Each coil of our three-phase transformer is wound on a rectangular tube and lowered over a leg of the core. Design the packing that then centres the tube and keeps it from moving, one piece on each of the leg's four sides.

The leg measures 85 x 150 mm. The tube's bore is 89 x 154 with 4 mm corner radii, so the gap is 2 mm all round. The tube is 228 long. Packing goes in from above, before the upper yoke is fitted, and must not stand out beyond the tube's ends.

A short circuit squeezes the coil inward. Allow 2 MPa over the tube's sides, the longer being 154 wide. The leg is earthed and the coil is live, so the packing must insulate. It reaches an estimated 128 °C, and is varnished, baked and buried in resin. Three legs a unit and 300 units make 3600 pieces a year.

What is wanted is a strip that fills a 2 mm gap and can be pushed 228 mm down it. Glass-polyester sheet of 2 mm is stiff enough for that and insulates. It is routed to 60 x 228.

The 60 width suits all four sides. On the narrow side the bore is flat for 89 - 2 x 4 = 81 mm, so the strip stays clear of the corner radii. On the wide side it takes the squeeze of the whole face: 2 x 154/60 = 5.1 MPa, a light load for the laminate.

The faces are parallel, so the tube is backed along its length and not just at one end. Only the leading end is bevelled, by 1.4 mm at 30°. That leaves a nose 0.6 thick, which finds the gap easily and rides past the tube's edge.

The model, in CadQuery:

```python
"""Coil wedge. Driven nose first between leg and former."""

from math import radians, tan
import cadquery as cq

WINDOW_H = 240
PAD_T = 6
TUBE_H = WINDOW_H - 2 * PAD_T
WEDGE_T, WEDGE_W, WEDGE_NOSE, WEDGE_ANGLE = 2, 60, 1.4, 30

end, half, ramp = TUBE_H / 2, WEDGE_T / 2, WEDGE_NOSE / tan(radians(WEDGE_ANGLE))
result = (
    cq.Workplane("YZ")
    .polyline([(-end, -half), (end, -half), (end, half), (ramp - end, half), (-end, half - WEDGE_NOSE)])
    .close()
    .extrude(WEDGE_W / 2, both=True)
)
```
